Close one end of a 20 kg drone battery, and hang that end in the airframe.

Lengths run outward from the case's end face, heights from its underside, widths from its inboard wall. The case is a 2.1 mm aluminium profile about 110 mm wide and 184 mm high, with a finger groove below, 29.5 to 53.5 mm out and 15 mm high. Inside, three 2.1 mm ribs for the cells' carrier run to its end: one 167.1 mm up, from the inboard wall to 7.1 mm width; one 75 mm up, from 98.1 mm width to the outboard wall; one 15 mm up, from 79.5 mm width to the outboard wall. Four M4 screws, each with an O-ring under its head, come through its walls at -9.7 mm. The padded cells end at -18.7 mm and need holding.

The airframe's guide plate lies from 22.3 to 30.3 mm. Its slot, 129 to 143.4 mm high, runs in to 9 mm width and opens outboard. A sprung button, its inboard side at 67.8 mm width, locks the battery; on entry it must be pushed down 7 mm. Landing is 3 g.

Fit a 16 mm push-in vent whose gas leaves downward. Rainproof. 200 a year.

Spigot, slot rail, nut seats and vent recess in one piece call for a moulding. ASA stands sun and rain, and 200 a year repay the mould. Walls along the pull have 0.6 degrees of draft, but for the vent's hole, which is straight and 3 mm deep. The four screw holes lie across the pull and are drilled after moulding.

A spigot enters the case with 0.5 mm of play. Only pads at the four screws touch the case, and the screws draw them tight. Nuts click into slots inside, so nobody has to hold them. The shoulder squeezes a 2 mm foam seal to 1.3 mm. Two inner ribs press on the cells: their tips stand 1 mm out of the spigot, at -19.7 mm, and squeeze the padding by that much. Level with the spigot's end, at -18.7 mm, they would only touch it and hold nothing.

A rail 14 mm high stands 7 mm out and carries the end in the slot. At 3 g it takes 295 N on about 32 x 5 mm, under 2 MPa. Its leading edge is a 24 mm ramp that pushes the button down; the button then rises behind it.

The vent sits in a 7 mm deep recess in the end face, which leads gas down to the finger groove.

The model, in FreeCAD:

```python
"""Battery cap B, where it stands in the airframe, on the port battery.

x runs outboard from the airframe's middle, y aft from the battery's middle, z up from the ground.
The case's inboard wall lies at x = 74.5, its underside at z = 265 and its end face at y = -410.7; outward is -y.
The cap is drawn at the other end, toward +y, and mirrored last.
"""

import math
import FreeCAD as App
import Part
from FreeCAD import Vector

CROWN_Z = 453
PACK = ((74.5, 265), (156, 265), (175, 286), (185, 422), (139, 442), (74.5, 449.5))  # the case's section
PACK_R, PACK_WALL, PACK_HALF, PACK_END = (3, 14, 14, 5, 40, 3), 2.1, 412, 431
GRIP_X, GRIP_H, GRIP_R = (104, 128), 15, 4  # a groove for the fingers, along the underside
LEAD_IN = 3
PACK_SPIGOT, PACK_SCREW_Y = 20, 401
CAP_KNEE, CAP_NARROW = PACK_HALF + 5, 13
CAP_INSIDE, CAP_END_T, CAP_DRAFT, CAP_RIB, CAP_RIB_Z = 4.2, 3, 0.6, 1.6, (315, 380)
CAP_PLAY = 0.5
CELL_SQUEEZE = 1  # how far the two ribs press into the cells' padding, which ends level with the spigot
SEALED_HOLE = 4.2
CAP_NUT, CAP_BARB = (7, 3.2, 1.8), 0.2  # across its flats, hexagon and collar; on each wall of its slot
BREATHER_Z = 299
BREATHER_D = 16
CHIMNEY_W = 22
CHIMNEY_DEPTH = 7
MODULE_SIZE = (92, 170, 146)
CELL_RIB_T, CELL_RIB_Z, CELL_LEDGE, CELL_PLAY, CELL_LIFT = PACK_WALL, 340, 5, 2, 1  # the case's ribs round the carrier, and its play sideways and upward
CARRIER_T = 1
RAIL_X, RAIL_Z, RAIL_T, RAIL_RAMP = (86, 142), (394, 408), 7, 24
X, Y, Z = Vector(1, 0, 0), Vector(0, 1, 0), Vector(0, 0, 1)
SIDES = (-1, 1)


def tan(degrees):
    return math.tan(math.radians(degrees))


def across(y):
    """The plane of a section through the fuselage: its outline is drawn in x and z."""
    return App.Placement(Vector(0, y, 0), App.Rotation(X, 90))


def on_wall(at, inward):
    """A place on a wall, with its x along the fuselage and its z inward."""
    return App.Placement(at, App.Rotation(Y, inward.cross(Y), inward))


def outline(points, radii, place):
    """A wire through the points, with rounded corners."""
    corners = [place.multVec(Vector(u, v, 0)) for u, v in points]
    arcs = []
    for p, before, after, r in zip(corners, corners[-1:] + corners[:-1], corners[1:] + corners[:1], radii):
        if r:
            a, b = (before - p).normalize(), (after - p).normalize()
            half = a.getAngle(b) / 2
            reach = r / math.tan(half)
            arcs.append((p + a * reach, p + (a + b).normalize() * (r / math.sin(half) - r), p + b * reach))
        else:
            arcs.append((p, p, p))
    edges = []
    for (start, middle, end), following, r in zip(arcs, arcs[1:] + arcs[:1], radii):
        if r:
            edges.append(Part.Arc(start, middle, end).toShape())
        edges.append(Part.LineSegment(end, following[0]).toShape())
    return Part.Wire(edges)


def inset(points, by):
    """The corners of an anticlockwise outline, moved inward."""
    corners = [Vector(u, v, 0) for u, v in points]
    inward = [Z.cross(b - a).normalize() for a, b in zip(corners, corners[1:] + corners[:1])]
    moved = [p + (a + b) * (by / (1 + a.dot(b))) for p, a, b in zip(corners, inward[-1:] + inward[:-1], inward)]
    return [(p.x, p.y) for p in moved]


def drafted(points, y, to, radii=(0, 0, 0, 0)):
    """A solid from an outline at y to the section at `to`, narrowing by the draft."""
    by = abs(to - y) * tan(CAP_DRAFT)
    return Part.makeLoft([outline(points, radii, across(y)),
                          outline(inset(points, by), [r - by if r else 0 for r in radii], across(to))], True, True)


def rectangle(u0, u1, v0, v1):
    return [(u0, v0), (u1, v0), (u1, v1), (u0, v1)]


PACK_IN = PACK[0][0]
GRIP_Z = PACK[0][1] + GRIP_H
CELLS = Vector(PACK_IN + PACK_WALL + CARRIER_T, 0, GRIP_Z + PACK_WALL + CARRIER_T)  # the corner that the cell modules lie in


def pack_section(by, narrow, lead_in):
    """The corners of the case's section, and their radii."""
    corners = [PACK[0], *[(x, z) for x, heights in zip(GRIP_X, ((PACK[0][1], GRIP_Z), (GRIP_Z, PACK[0][1]))) for z in heights], *PACK[1:]]
    radii = [PACK_R[0] - by, GRIP_R - by, GRIP_R + by, GRIP_R + by, GRIP_R - by, *[r - by for r in PACK_R[1:]]]
    corners = [(x - narrow * (x > 150) + lead_in * (x == PACK_IN), z + narrow * (0.35 if z < GRIP_Z else 0.2 * (x > 180))) for x, z in corners]
    return inset(corners, by), [max(r, 0.8) for r in radii]


def pack_wall(side, t):
    """A place on one of the case's walls, and the way out of it."""
    a, b = (Vector(x, 0, z) for x, z in (PACK[side], PACK[(side + 1) % len(PACK)]))
    return a + (b - a) * t, Y.cross(b - a).normalize()


PACK_SCREWS = [pack_wall(*at) for at in ((0, 0.18), (2, 0.1), (2, 0.55), (4, 0.16))]
CARRIER_W, CARRIER_H = MODULE_SIZE[0] + CARRIER_T, MODULE_SIZE[2] + 2
CELL_RIBS = [((PACK_IN, PACK_IN + PACK_WALL + CELL_LEDGE), CELLS.z + CARRIER_H + CELL_LIFT),
             ((CELLS.x + CARRIER_W + CELL_PLAY, PACK[3][0]), CELL_RIB_Z),
             ((PACK[1][0] - 2, PACK[2][0]), GRIP_Z)]  # between two x, from z up
CAP_START = PACK_HALF - PACK_SPIGOT
CAP_NUT_UNDER = CAP_INSIDE + (PACK_SCREW_Y - CAP_START + 3) * tan(CAP_DRAFT)  # below the case's outside
CAP_BORES = [Part.makeCylinder(SEALED_HOLE / 2, CAP_NUT_UNDER - PACK_WALL + 0.3, at + Y * PACK_SCREW_Y - out * PACK_WALL, out * -1)
             for at, out in PACK_SCREWS]
CAP_WALLS = [on_wall(at, out * -1) for at, out in PACK_SCREWS]  # z inward from the case's outside
RIB_WALLS = [on_wall(Vector(PACK_IN, 0, z), X) for z in CAP_RIB_Z]
RAIL = [(RAIL_X[0] + RAIL_RAMP, RAIL_Z[0]), (RAIL_X[1], RAIL_Z[0]), (RAIL_X[1], RAIL_Z[1]), (RAIL_X[0] + 8, RAIL_Z[1]), (RAIL_X[0], RAIL_Z[1] - 2.5)]  # its pointed nose finds the slot, and its ramp pushes the button down


def cap_section(y, start, by=0.0):
    """So far inside the case's outline at `start`, and drawn in by the draft from there."""
    corners, radii = pack_section(by + abs(y - start) * tan(CAP_DRAFT), CAP_NARROW * max(y - CAP_KNEE, 0) / (PACK_END - CAP_KNEE), max(y - PACK_END + LEAD_IN, 0))
    return outline(corners, radii, across(y))


def cap_rib(place, half, depth, middle=0.0, ends=(CAP_START, PACK_END)):
    """Along y, between two depths from a wall whose normal is the place's z; it thickens toward the cap's end."""
    corners = rectangle(middle - half, middle + half, *depth)
    sections = []
    for y in ends:
        section = App.Placement(Vector(y, 0, 0), App.Rotation(Y, Z, X))
        sections.append(outline(inset(corners, (PACK_SCREW_Y - y) * tan(CAP_DRAFT)), (0, 0, 0, 0), place * section))
    return Part.makeLoft(sections, True, True)


def nut_slot(place):
    """The nut slides in from the cap's mouth, between two walls and under their lips; it clicks past two barbs, up to a stop."""
    flats, hexagon, collar = CAP_NUT
    wall, lip, corner = flats / 2, CAP_NUT_UNDER + hexagon + collar + 0.25, flats / math.sqrt(3)
    inward = place.Rotation.multVec(Z)
    slot = cap_rib(place, CAP_RIB / 2, (0, CAP_NUT_UNDER + hexagon), ends=(PACK_SCREW_Y + corner + 0.05, PACK_END))
    parts = []
    for s in SIDES:
        parts.append(cap_rib(place, CAP_RIB / 2, (0, lip + CAP_RIB / 2), s * (wall + CAP_RIB / 2)))
        parts.append(cap_rib(place, 1.45, (lip, lip + CAP_RIB), s * (wall + CAP_RIB - 1.4)))
        barb = place.multVec(Vector(PACK_SCREW_Y - corner + 1.1, s * (flats / 2 - CAP_BARB + 0.8), 0))
        parts.append(Part.makeCylinder(0.8, CAP_NUT_UNDER + hexagon, barb, inward))
    return slot.multiFuse(parts)


def chimney(wall=0.0):
    """A recess in the cap's end: it hides the vent, and leads what comes out of it down to the fingers' groove."""
    half, x = CHIMNEY_W / 2 + wall, sum(GRIP_X) / 2
    plan = rectangle(x - half, x + half, GRIP_Z - GRIP_R - 2, BREATHER_Z + half)
    return drafted(plan, PACK_END, PACK_END - CHIMNEY_DEPTH - wall, (0, 0, half - 1, half - 1))


def rail_lead_in(under=0.0):
    top = PACK_END + RAIL_T - under
    corners = [Vector(RAIL_X[0], top - LEAD_IN, 0), Vector(RAIL_X[0] + RAIL_RAMP, top + 0.5, 0), Vector(RAIL_X[0], top + 0.5, 0)]
    return Part.Face(Part.makePolygon(corners + corners[:1])).extrude(Z * CROWN_Z)


def cap_outside():
    cap = Part.makeLoft([cap_section(y, PACK_HALF) for y in (PACK_HALF, CAP_KNEE, PACK_END - LEAD_IN, PACK_END)], True, True)
    spigot = Part.makeLoft([cap_section(y, PACK_HALF, PACK_WALL + CAP_PLAY) for y in (CAP_START, PACK_HALF)], True, True)
    pads = [cap_rib(place, 5, (PACK_WALL + 0.15, CAP_INSIDE), ends=(CAP_START, PACK_HALF)) for place in CAP_WALLS]  # only these pads touch the case; the screws draw them onto it
    cap = cap.multiFuse([spigot, *pads])
    notches = [drafted(rectangle(x0 - 1, x1 + 1, z - 1.2, z + CELL_RIB_T + 1.2), CAP_START, PACK_HALF)
               for (x0, x1), z in CELL_RIBS]  # notches for the case's ribs
    cap = cap.cut(notches)
    cap = cap.fuse(drafted(RAIL, PACK_END, PACK_END + RAIL_T, (0, 0, 0, 6, 1.2)))
    cap = cap.cut([rail_lead_in(), chimney()])
    breather = Vector(sum(GRIP_X) / 2, PACK_END - CHIMNEY_DEPTH - CAP_END_T, BREATHER_Z)
    return cap.cut(Part.makeCylinder(BREATHER_D / 2 + 0.1, CAP_END_T, breather, Y))


def cap_room():
    """Two ribs cross it; their tips, added later, press on the cell stack."""
    rail_room = drafted(inset([*RAIL[:3], (RAIL_X[0] - 4, RAIL_Z[1])], CAP_END_T - 0.8), PACK_END - CAP_END_T, PACK_END - CAP_END_T + RAIL_T)
    rail_room = rail_room.cut(rail_lead_in(CAP_END_T - 0.8))
    room = Part.makeLoft([cap_section(y, CAP_START, CAP_INSIDE) for y in (CAP_START, CAP_KNEE, PACK_END - CAP_END_T)], True, True)
    room = room.fuse(rail_room)
    ribs = [cap_rib(place, CAP_RIB / 2, (0, 120)) for place in RIB_WALLS]
    return room.cut([chimney(CAP_END_T), *ribs, *map(nut_slot, CAP_WALLS)])


cap = cap_outside().cut(cap_room())
tips = [cap_rib(place, CAP_RIB / 2 - 0.1, (CAP_INSIDE, CAP_INSIDE + MODULE_SIZE[0]), ends=(CAP_START - CELL_SQUEEZE, CAP_START + 1))
        for place in RIB_WALLS]  # the ribs' tips, a little thinner than the ribs and rooted in them
cap = cap.multiFuse(tips).cut(CAP_BORES).removeSplitter()

result = cap.mirror(Vector(0, 0, 0), Y)
Part.show(result)
```
